Hold one end of the hinge pin of a small cabinet door.

- The pin is 4 mm thick and upright. Its axis lies 5.8 mm behind the rear face of the cabinet's front border, which is 1.2 mm sheet.
- The door's end stands 2 mm inside the border's edge. The lug sits at that edge, partly in the gap, and is welded to the border's rear face.
- The door weighs about 0.65 kg. The lower lug carries it, and the door swings 110 degrees.
- Dusty site, painted cabinet. The pin must still turn and pull out after painting. It goes in from below through the cabinet's floor and stands on a rubber plug there, so the lugs needn't keep it from dropping.
- Two per cabinet, 800 a year.

The load is under 10 N, so welding and handling set the size. The lug is a flat tab 14 mm wide, 13 mm deep and 3 mm thick. At 3 mm it can stand in the 2 mm gap with clearance to the door and still lap the border for its weld.

The hole is 4.2 mm for the 4 mm pin and lies 5.8 mm from the front edge, so the tab simply butts against the border's rear face. That puts it 0.7 mm forward of the tab's middle, with 3.7 mm of steel in front of it.

It is cut from DC01, like sheet-metal cabinets in general, so it welds and paints without trouble. The outline is laser-cut and the small hole drilled. The pin itself lines up both lugs during welding, and the hole is masked for painting.

The model, in build123d:

```python
"""Hinge lug. Its origin is the middle of the face toward the door, and its front edge, which meets the border, faces -y.

BOX_FRONT and HINGE_Y are measured from a zero 10 mm behind the cabinet's front face.
"""

from build123d import *

CUT = Mode.SUBTRACT
BOX_T = 1.2
BOX_FRONT = -10
HINGE_Y = -3
HINGE_LUG = (14, 13, 3)
HINGE_HOLE = 4.2


def plate(size, radius, *holes):
    """A plate with rounded corners; each of holes is a diameter and its places."""
    with BuildPart() as piece:
        with BuildSketch():
            RectangleRounded(size[0], size[1], radius)
            for d, places in holes:
                with Locations(*places):
                    Circle(d / 2, mode=CUT)
        extrude(amount=size[2])
    return piece.part


HINGE_LUG_Y = BOX_FRONT + BOX_T + HINGE_LUG[1] / 2

result = plate(HINGE_LUG, 1, (HINGE_HOLE, [(0, HINGE_Y - HINGE_LUG_Y)]))
```
